A dental wall-thickness caliper needs its fixed half, 20,000 a year: it is held in the hand, carries one jaw and a 0 to 10 mm scale in tenths, and itself pushes the moving lever shut with 0.3 to 1.5 N at the tips. From the pivot's centre and mid-plane, with x along the handle, it fits a 3.97 mm post between 14 mm discs 1.46 mm apart, beside a lever eye 5.6 mm across at z = 0.06 to 0.71 mm; the lever's 0.6 mm square tip meets it at 166°, 18 to 18.6 mm out. Shut, the lever lies at -34°, its near edge 1.5 mm beyond its radial line, its 1.52 mm thick pointer centred 4 mm beyond and ending at 79 mm in a fork with a 2.2 mm gap from 74.8 mm; the frame stops it after 33°, bears 70 N at the pivot and withstands steam at 134 °C.

One plate can be handle, jaw, scale and spring if it is hard enough, so I use 420 stainless at 49 HRC. It is blanked from 1.52 mm strip and ground to 1.42 after hardening, which leaves 0.04 mm of play between the discs.

The spring is a leaf about 30 mm long, milled free by a 2 mm slot and tapered from 1.1 to 0.5 mm. It gives about 2.1 N/mm, and its root bears about 670 MPa at the stop, half its yield. It pushes close to the pivot, which keeps its travel to about 3 mm.

The eye is milled to 0.65 mm, with a 6.2 mm recess that clears the lever's eye. The arc starts 76 mm out, inside the fork. Its 101 marks follow the chord between the tips and are coined in one stroke, with 0.12 mm left after grinding. A hook past zero guards the pointer without touching it. Teeth along the handle's outer edge give grip.

The part in FreeCAD (millimetres):

```python
"""Frame."""

import math

import FreeCAD as App
import Part
from FreeCAD import Vector

STRIP = 1.52  # both arms are blanked from it
ARM_T = 1.42  # the frame, and the lever up to its twist, are ground on both faces when hard
RANGE = 10
JAW = 18  # pivot to the inner edges of the tips, which are what touches the work when the jaws are open
TIP = 0.6  # width and thickness of the measuring faces
JAW_TAPER = 4  # degrees on each face; the jaws' edges are only tumbled round
FRAME_TAPER_WAY = 80
TAPER_REACH = 5  # half the width over which it is ground
TIP_ANGLE = 166  # from the handle
LEVER_ANGLE = -34  # from the handle, with the jaws shut
PIVOT_D, RUNNING_PLAY = 4, 0.03  # both eyes turn on the rear disc's post
EYE_D, EYE_T, LAP_D, NECK_R = 5.6, 0.65, 6.2, 1  # the eyes clear each other, so that only the discs guide the arms
HANDLE_IN, HANDLE_OUT = -2, 8.4
HEEL = (86.6, HANDLE_OUT, 10)
ARC_IN, ARC_OUT_R, CROOK_R = 76, 80, 2
HOOK = [(85, -12.3, 8), (72.6, -11.3, 3), (70.8, -5.35, 0.8)]  # along and across the shut lever
FRAME_JAW_IN = [(-14.4, 14.5, 5.5), (-6.4, 9.3, 4), (-0.4, 2.3, NECK_R)]
FRAME_JAW_OUT = [(-17.9, 8.7, 8), (-10.7, 14.5, 7), (-1, HANDLE_OUT, 20), HEEL]
TEETH, FIRST_TOOTH, TOOTH_PITCH, TOOTH_GAP, TOOTH_DEPTH = 24, 39, 1.45, 1.2, 0.4
TICK_IN, TICK_OUT = 77, {10: 82, 5: 80.5, 1: 79.5}  # outer ends of every tenth, every fifth and the other ticks
TICK_DEPTH, TICK_VEE = 0.12, 60  # the whole scale is coined in one stroke
SLOT_END, SLOT_W = 33, 2  # the middle of the slot's round end
LEAF_W, LEAF_TIP_W = 1.1, 0.5  # narrowed and tapered, so that it bears about 650 MPa at the stop, half its yield
LEAF_BOW = 31  # where it leaves the line of the handle
LEAF_SEAT = 5.2  # where it bears on the lever, close to the eye for a short travel
PRELOAD = 0.5  # the free leaf stands so far into the lever: 0.5 N on the shut tips, 1.1 N wide open
ARM_W, ARM_Y = 5, -4  # width, and middle line beside the pivot
ARM_IN = ARM_Y + ARM_W / 2
POINTER = 79  # pivot to the pointer's end


def turned(x, y, angle):
    a = math.radians(angle)
    return x * math.cos(a) - y * math.sin(a), x * math.sin(a) + y * math.cos(a)


def swing(gap):
    """The lever's angle for a gap between the tips, which is a chord."""
    return 2 * math.degrees(math.asin(gap / 2 / JAW))


SLOT_IN, SLOT_OUT = HANDLE_IN + LEAF_W, HANDLE_IN + LEAF_W + SLOT_W
LEAF_TIP = turned(LEAF_SEAT, ARM_IN + LEAF_TIP_W / 2 - PRELOAD, LEVER_ANGLE)
ZERO_ANGLE = LEVER_ANGLE + math.degrees(math.atan2(ARM_Y - RUNNING_PLAY, POINTER) - RUNNING_PLAY / JAW)
TICKS = [(ZERO_ANGLE + swing(k / 10), max(r for step, r in TICK_OUT.items() if k % step == 0)) for k in range(10 * RANGE + 1)]
TICK_ROOT = ARM_T / 2 - TICK_DEPTH
TICK_HALF = (STRIP / 2 - TICK_ROOT) * math.tan(math.radians(TICK_VEE / 2))  # as coined, before the face is ground


def centre_arc(start, end, centre):
    """Three points of the shorter arc about a centre."""
    way = ((start + end) * 0.5 - centre).normalize()
    return start, centre + way * (start - centre).Length, end


def tangent_arc(start, tangent, end):
    """Three points of the arc that leaves its start along a unit tangent."""
    chord = end - start
    way = (tangent + Vector(chord).normalize()).normalize()
    return start, start + way * (chord.dot(chord) / 2 / way.dot(chord)), end


def round_corners(before, corners, after):
    """Arcs in the corners of a run of straight lines."""
    points = [before, *(Vector(x, y, 0) for x, y, _ in corners), after]
    arcs = []
    for i, (_, _, radius) in enumerate(corners):
        corner = points[i + 1]
        a = (points[i] - corner).normalize()
        b = (points[i + 2] - corner).normalize()
        half = a.getAngle(b) / 2
        reach = radius / math.tan(half)
        centre = corner + (a + b).normalize() * (radius / math.sin(half))
        arcs.append(centre_arc(corner + a * reach, corner + b * reach, centre))
    return arcs


def round_to_arc(corner, radius, line_end, arc_centre, arc_point):
    """An arc in the corner between a straight line and an arc, from the line on."""
    along = (line_end - corner).normalize()
    across = Vector(-along.y, along.x, 0)
    if across.dot(arc_point - corner) < 0:
        across = across * -1
    arc_radius = (corner - arc_centre).Length
    side = -1 if along.dot(arc_centre - corner) > 0 else 1  # -1 where the line runs into the circle
    offset = corner + across * radius - arc_centre
    middle = offset.dot(along)
    root = math.sqrt(middle**2 - offset.dot(offset) + (arc_radius + side * radius) ** 2)
    on_line = corner + along * (side * root - middle)
    centre = on_line + across * radius
    on_arc = arc_centre + (centre - arc_centre).normalize() * arc_radius
    return centre_arc(on_line, on_arc, centre)


def leaf_arcs():
    """The outer flank of the free leaf, its end, its inner flank and the slot's round end."""
    lean = 2 * math.degrees(math.atan2(HANDLE_IN + LEAF_W / 2 - LEAF_TIP[1], LEAF_BOW - LEAF_TIP[0]))
    end = [Vector(*LEAF_TIP, 0) + Vector(*turned(LEAF_TIP_W / 2, 0, lean + a), 0) for a in (-90, 180, 90)]
    outer = tangent_arc(Vector(LEAF_BOW, HANDLE_IN, 0), Vector(-1, 0, 0), end[0])
    inner = (end[2], outer[1] + Vector(0, (LEAF_W + LEAF_TIP_W) / 2, 0), Vector(SLOT_END, SLOT_IN, 0))
    flank = Part.Arc(*inner).toShape()
    slot_end = tangent_arc(inner[2], flank.tangentAt(flank.LastParameter), Vector(SLOT_END, SLOT_OUT, 0))
    return [outer, tuple(end), inner, slot_end]


def eye_neck():
    """Where the inner edge of the jaw runs into the eye."""
    (x1, y1, _), (x2, y2, _) = FRAME_JAW_IN[-2:]
    way = math.atan2(y1 - y2, x1 - x2)
    offset = x2 * math.sin(way) - y2 * math.cos(way)
    return turned(EYE_D / 2, 0, math.degrees(way - math.asin(offset / (EYE_D / 2))))


def frame_outline():
    pivot = Vector(0, 0, 0)
    hook_y = HOOK[-1][1]
    hook = [(*turned(x, y, LEVER_ANGLE), r) for x, y, r in (*HOOK, (math.sqrt(ARC_IN**2 - hook_y**2), hook_y, NECK_R))]
    hook_points = [Vector(x, y, 0) for x, y, _ in hook]
    crook = Vector(math.sqrt(ARC_IN**2 - HANDLE_IN**2), HANDLE_IN, 0)
    heel = Vector(HEEL[0], HEEL[1], 0)
    tips = [Vector(*turned(radius, 0, TIP_ANGLE), 0) for radius in (JAW, JAW + TIP)]

    eye_bottom = Vector(0, -EYE_D / 2, 0)
    slot_corner = Vector(math.sqrt((EYE_D / 2) ** 2 - SLOT_OUT**2), SLOT_OUT, 0)
    neck = Vector(*eye_neck(), 0)
    jaw_corner = Vector(*FRAME_JAW_IN[-2][:2], 0)
    slot_round = round_to_arc(slot_corner, NECK_R, Vector(SLOT_END, SLOT_OUT, 0), pivot, eye_bottom)
    neck_round = round_to_arc(neck, FRAME_JAW_IN[-1][2], jaw_corner, pivot, eye_bottom)[::-1]

    chord = hook_points[0] - heel
    out_centre = (heel + hook_points[0]) * 0.5 + Vector(chord.y, -chord.x, 0).normalize() * math.sqrt(
        ARC_OUT_R**2 - (chord.Length / 2) ** 2
    )
    heel_round = round_to_arc(heel, HEEL[2], Vector(*FRAME_JAW_OUT[-2][:2], 0), out_centre, hook_points[0])
    hook_round = round_to_arc(hook_points[0], hook[0][2], hook_points[1], out_centre, heel)[::-1]
    hook_neck = round_to_arc(hook_points[3], hook[3][2], hook_points[2], pivot, crook)
    crook_round = round_to_arc(crook, CROOK_R, Vector(LEAF_BOW, HANDLE_IN, 0), pivot, hook_points[3])[::-1]

    teeth = []
    for k in range(TEETH):
        x = FIRST_TOOTH + k * TOOTH_PITCH
        teeth += [
            (Vector(x - TOOTH_GAP / 2, HANDLE_OUT, 0),),
            (Vector(x, HANDLE_OUT - TOOTH_DEPTH, 0),),
            (Vector(x + TOOTH_GAP / 2, HANDLE_OUT, 0),),
        ]

    # arcs of three points and single corners, with straight lines between them
    path = [
        crook_round,
        *leaf_arcs(),
        slot_round,
        (slot_round[2], eye_bottom, neck_round[0]),
        neck_round,
        *round_corners(neck, FRAME_JAW_IN[-2::-1], tips[0]),
        (tips[0],),
        (tips[1],),
        *round_corners(tips[1], FRAME_JAW_OUT[:-1], heel),
        *teeth,
        heel_round,
        centre_arc(heel_round[2], hook_round[0], out_centre),
        hook_round,
        *round_corners(hook_points[0], hook[1:3], hook_points[3]),
        hook_neck,
        centre_arc(hook_neck[2], crook_round[0], pivot),
    ]
    edges = []
    last = path[-1][-1]
    for points in path:
        if (points[0] - last).Length > 1e-6:
            edges.append(Part.LineSegment(last, points[0]).toShape())
        if len(points) == 3:
            edges.append(Part.Arc(*points).toShape())
        last = points[-1]
    return Part.Face(Part.Wire(edges))


def bevels(plane, land, angle, reach=8):
    """Two wedges that thin the strip toward the plane's +x, to a land at its origin."""
    rise = reach * math.tan(math.radians(angle))
    section = [(-reach, land / 2 + rise), (reach, land / 2 - rise), (reach, STRIP), (-reach, STRIP)]
    points = [Vector(x, -TAPER_REACH, z) for x, z in section]
    wedge = Part.Face(Part.makePolygon(points + points[:1])).extrude(Vector(0, 2 * TAPER_REACH, 0))
    wedges = wedge.fuse(wedge.mirror(Vector(0, 0, 0), Vector(0, 0, 1)))
    wedges.Placement = plane
    return wedges


def jaw_bevels(angle, way):
    plane = App.Placement(Vector(*turned(JAW, 0, angle), 0), App.Rotation(Vector(0, 0, 1), angle + way))
    return bevels(plane, TIP, JAW_TAPER)


def tick(angle, end):
    section = [(0, TICK_ROOT), (TICK_HALF, STRIP / 2), (-TICK_HALF, STRIP / 2)]
    points = [Vector(TICK_IN, y, z) for y, z in section]
    groove = Part.Face(Part.makePolygon(points + points[:1])).extrude(Vector(end - TICK_IN, 0, 0))
    groove.rotate(Vector(0, 0, 0), Vector(0, 0, 1), angle)
    return groove


outline = frame_outline()
outline.translate(Vector(0, 0, -ARM_T / 2))
frame = outline.extrude(Vector(0, 0, ARM_T))
frame = frame.cut(jaw_bevels(TIP_ANGLE, FRAME_TAPER_WAY))
frame = frame.cut(Part.makeCylinder(LAP_D / 2, ARM_T - EYE_T, Vector(0, 0, EYE_T - ARM_T / 2)))
frame = frame.cut(Part.makeCylinder(PIVOT_D / 2, ARM_T, Vector(0, 0, -ARM_T / 2)))
frame = frame.cut(Part.makeCompound([tick(angle, end) for angle, end in TICKS]))

result = frame
Part.show(result)
```
